Rear wall wanted for the box-shaped clearing blade of a firefighting robot, 60 a year.

Datum: centreline (y) and the underside of the blade's top plate (z = 0, down negative). The bottom plate's upper side is at z = −196, and the end plates' inner faces are at y = ±744. Two arms, 30 thick, push on the wall from behind at y = ±380, over its lowest 91 mm. In front, ribs 20 thick stand at y = 0 and ±380 over the full height. Two lugs for the lift cylinder, 12 thick with an 80 mm high foot from z = −72 to 8, sit behind at y = ±21.

The cylinder pushes with up to 80 kN and pulls with up to 60. Its pin is 45 behind the wall, level with the middle of the lugs' feet, and its push slants down by up to 31° from square to the wall. The blade can also take 25 kN on one outer end, at y = 754. At the arms, the middle of the face plates lies 129 ahead of the middle of this wall. Everything around it is weldable S355, in mud and water.

Two loads set the thickness. First, 25 kN on an outer end bends the box about the nearer arm: 25 × 0.374 = 9.4 kN m. Face and back share it as a pair of forces 129 apart, 72 kN each. Over 196 × 10 mm that is 37 MPa.

Second, each cylinder lug brings 40 kN onto a foot 80 high. The lug's middle stands at y = 21 and the middle rib's face at y = 10, a lever of 11 mm. The push slants, and lands 45 × tan 31° = 27 mm below the foot's middle, only 13 from its lower end, so the top plate's edge takes none of it. Square to the wall it is 40 × cos 31° = 34 kN, on some 2 × 13 = 26 mm of the foot. Spread at 45° over the lever, it bends 26 + 2 × 11 = 48 mm of wall: 34,000 × 11 / (48 × 10² / 6) = 468 MPa. In 10 mm S355 that is a third over yield, so with a single middle rib the wall misses this load. Two ribs 20 thick must take that rib's place, at y = ±21, each right in front of a lug. The lever is then gone, and the push goes straight through the wall at 34,000 / (26 × 12) = 109 MPa.

So the wall is a plain rectangle, 1,488 × 196 × 10 mm. It fits between top, bottom and end plates and is welded to all of them. It has no holes: the arms and lugs are welded on behind, and the ribs in front carry their forces on. One laser cut makes it.

The part in OpenSCAD (millimetres):

```openscad
// Blade back, laid flat: x runs across the blade, y up, and z forward from the wall's rear face. The brief's z = 0 is at y = 60 here.

$fn = 96;

BLADE_Y = 754;
BLADE_T = 10;
BLADE_TOP = 75;
BLADE_SOLE = -146;

BLADE_INNER_Y = BLADE_Y - BLADE_T;

// A box between limits.
module block(xs, ys, zs) {
    translate([xs[0], ys[0], zs[0]])
        cube([xs[1] - xs[0], ys[1] - ys[0], zs[1] - zs[0]]);
}

block([-BLADE_INNER_Y, BLADE_INNER_Y], [BLADE_SOLE + BLADE_T, BLADE_TOP - 1.5 * BLADE_T], [0, BLADE_T]);
```
